Design the pinion that drives a ballast tank's nut from its gearmotor. All distances run from the motor's front face along its shaft.

The shaft is 4 mm across and ends at 18 mm. From 5.5 mm on it has a flat, 1.5 mm from the axis. Two screw heads, 8.5 mm either side of the axis, reach out to 5.4 mm. The wheel to be driven has 42 teeth of module 0.8, 20 degrees, and lies between 14 and 19 mm; the centres are 24 mm apart. The tank's end wall stands at 21 mm.

The wheel takes 0.52 N m at most and turns at about 107 rpm. It runs both ways, in the dry. The pinion must come off with a hexagon key. One a year.

Centres of 24 mm at module 0.8 make 60 teeth in all, so the pinion has 18. The ratio brings 0.52 N m down to 0.52 x 18/42 = 0.22 N m. On the 7.2 mm pitch radius that is 31 N at the tooth, and over 5 mm of contact it bends the root with 31 / (5 x 0.8 x 0.31) = 25 MPa. Brass carries that easily; it is turned from bar and hobbed.

The teeth are 6 mm wide and cover the wheel's 5 mm. Behind them a hub of 12 mm diameter and 6.5 mm length takes an M3 set screw at its middle, which bears on the shaft's flat. The bore is 4.02 mm, so the pinion runs true.

Fitted from 6.5 to 19 mm, it clears the screw heads by 1.1 mm and the tank's end by 2 mm.

CAD program (build123d, mm):

```python
"""Tank pinion. z = 0 is the hub's end, 6.5 mm from the motor's front face; z points away from the motor."""

import math
from collections import namedtuple
from build123d import *

X = Vector(1, 0, 0)
Z = Vector(0, 0, 1)
CUT = Mode.SUBTRACT
Drilled = namedtuple("Drilled", "at along d depth kind sink", defaults=("", 0))  # kind: "tap" or "ream"; sink: countersink diameter
PITCH = {2: 0.4, 2.5: 0.45, 3: 0.5, 4: 0.7, 5: 0.8, 6: 1, 8: 1.25}
TAP_DRILL = {2: 1.6, 3: 2.5, 4: 3.3, 5: 4.2, 6: 5, 8: 6.8}


def sin(angle):
    return math.sin(math.radians(angle))


def cos(angle):
    return math.cos(math.radians(angle))


def polar(r, angle):
    return r * cos(angle), r * sin(angle)


BACKLASH = 0.08
PINION_FACE = 6
PINION_HUB = 6.5
PINION_HUB_D = 12
PINION_BORE = 4.02
SHOULDER_MODULE = 0.8
PINION_TEETH = 18
PINION_HOLES = [Drilled((PINION_HUB_D / 2, 0, PINION_HUB / 2), -X, 3, PINION_HUB_D / 2 - 0.5, "tap")]


def aim(at, z=Z, x=None):
    """A place whose z points the given way."""
    return Plane(origin=at, z_dir=z, x_dir=x).location


def rod(d, z0, z1, mode=Mode.ADD, at=Location()):
    with Locations(at * Pos(0, 0, (z0 + z1) / 2)):
        Cylinder(d / 2, abs(z1 - z0), mode=mode)


def bore(d, z0, z1, at=Location()):
    rod(d, z0, z1, CUT, at)


def cone(d0, d1, z0, z1, mode=Mode.ADD, at=Location()):
    with Locations(at * Pos(0, 0, (z0 + z1) / 2)):
        Cone(d0 / 2, d1 / 2, z1 - z0, mode=mode)


def pilot_of(hole):
    """Diameter and depth of the drill that goes before a tap or reamer."""
    if hole.kind == "tap":
        return TAP_DRILL[hole.d], hole.depth + 2 * PITCH[hole.d]
    return (round(hole.d - 0.2, 1), hole.depth + 0.5) if hole.kind == "ream" else (hole.d, hole.depth)


def drill(holes):
    for hole in holes:
        at, (d, depth) = aim(hole.at, hole.along), pilot_of(hole)
        bore(hole.d, -0.5, hole.depth, at)
        bore(d, 0, depth, at)
        cone(d, 0, depth, depth + 0.3 * d, CUT, at)
        if hole.sink:
            cone(hole.sink, hole.d, 0, (hole.sink - hole.d) / 2, CUT, at)


def ease(part, size, *heights):
    """Chamfers the round edges of a turned piece: all of an end face's, or one given as (z, d)."""
    rounds = [e for e in part.edges().filter_by(GeomType.CIRCLE) if e.is_closed and math.hypot(e.arc_center.X, e.arc_center.Y) < 0.01]
    wanted = [h if isinstance(h, tuple) else (h, 0) for h in heights]
    chamfer([e for e in rounds if any(abs(e.arc_center.Z - z) < 0.01 and (not d or abs(2 * e.radius - d) < 0.01) for z, d in wanted)], size)


def teeth(module, count):
    """Outline of a spur gear, 20 degrees, with a tooth on +x."""
    pitch_r = module * count / 2
    base, tip, root = pitch_r * cos(20), pitch_r + module, pitch_r - 1.25 * module
    involute = lambda r: math.sqrt((r / base) ** 2 - 1) - math.acos(base / r)
    half = lambda r: math.degrees((math.pi * module / 2 - BACKLASH) / 2 / pitch_r + involute(pitch_r) - involute(max(r, base)))
    flank, step, edges = (max(base, root), pitch_r, tip), 360 / count, []
    for angle in (k * step for k in range(count)):
        for side in (-1, 1):
            edges.append(Edge.make_three_point_arc(*(polar(r, angle + side * half(r)) for r in flank)))
            if root < base:
                edges.append(Edge.make_line(polar(root, angle + side * half(root)), polar(base, angle + side * half(base))))
        edges.append(Edge.make_three_point_arc(*(polar(tip, angle + side * half(tip)) for side in (-1, 0, 1))))
        edges.append(Edge.make_three_point_arc(*(polar(root, angle + a) for a in (half(root), step / 2, step - half(root)))))
    return Wire(edges)


def gear(module, count, z0, z1, inside=0):
    extrude(Pos(0, 0, z0) * Face(teeth(module, count), [Wire.make_circle(inside / 2)] if inside else []), z1 - z0, dir=Z)


module = SHOULDER_MODULE
count = PINION_TEETH
hub = PINION_HUB_D
holes = PINION_HOLES

top = PINION_HUB + PINION_FACE
with BuildPart() as part:
    rod(hub, 0, PINION_HUB)
    gear(module, count, PINION_HUB, top)
    bore(PINION_BORE, 0, top)
    ease(part, 0.3, 0)
    drill(holes)

result = part.part
```
